A single bolt clamps the three phases of a panelboard's feeder joint. In each layer a bus bar and a strap lie together, and this part fills the height left above them. Datum: bolt axis, on the strap's top face.
- Fill 6.35 mm between the strap and the next moulded hub, which is 84 mm across.
- Let an insulating collar pass through, which tapers from 29.0 mm across at the datum to 28.7 mm at the next hub.
- Pass on 50 kN of clamping force, with the copper up to 65 K above the room.
- It is live. The next phase's bar lies 12.7 mm above it, beyond a 136 mm square insulating fin, 3 mm thick and midway between. Keep 25.4 mm of air round the fin's edge.
- Nothing stops it from turning on the collar.
- Two of the three straps are laser-cut from 6.35 mm copper plate.
- 6,000 a year.

Since the part can turn, its distance from the next phase must not depend on its angle, so it is a plain ring. A square as wide as the 101.6 mm bars, turned by 45°, would reach 71.8 mm from the axis and stick out past the fin's edge at 68 mm.

The ring is 84 mm across, the same as the hub, so the hub bears fully. Its edge then lies 26 mm inside the fin's, and the air path round to the next bar is 26.4 + 3 + 4.9 = 34 mm.

The 30 mm bore clears the collar by at least 0.5 mm all round. The clamping force spreads over 4835 mm²: 50,000 / 4835 = 10 MPa, which is light for copper.

It is laser-cut from the straps' own copper plate, already the right thickness, so neither face needs machining. It is tumbled to take off burrs and then tinned.

The part in CadQuery (millimetres):

```python
"""Joint spacer. Round and no wider than the hubs, so that it keeps its distance from the next phase however it is turned."""

import cadquery as cq

BAR_T = 6.35
JOINT_HOLE = 30
HUB_R = 42


def make_ring(bore, outside, height):
    """A plain ring that stands on z = 0."""
    return cq.Workplane("XY").circle(outside / 2).circle(bore / 2).extrude(height)


result = make_ring(bore=JOINT_HOLE, outside=2 * HUB_R, height=BAR_T)
```
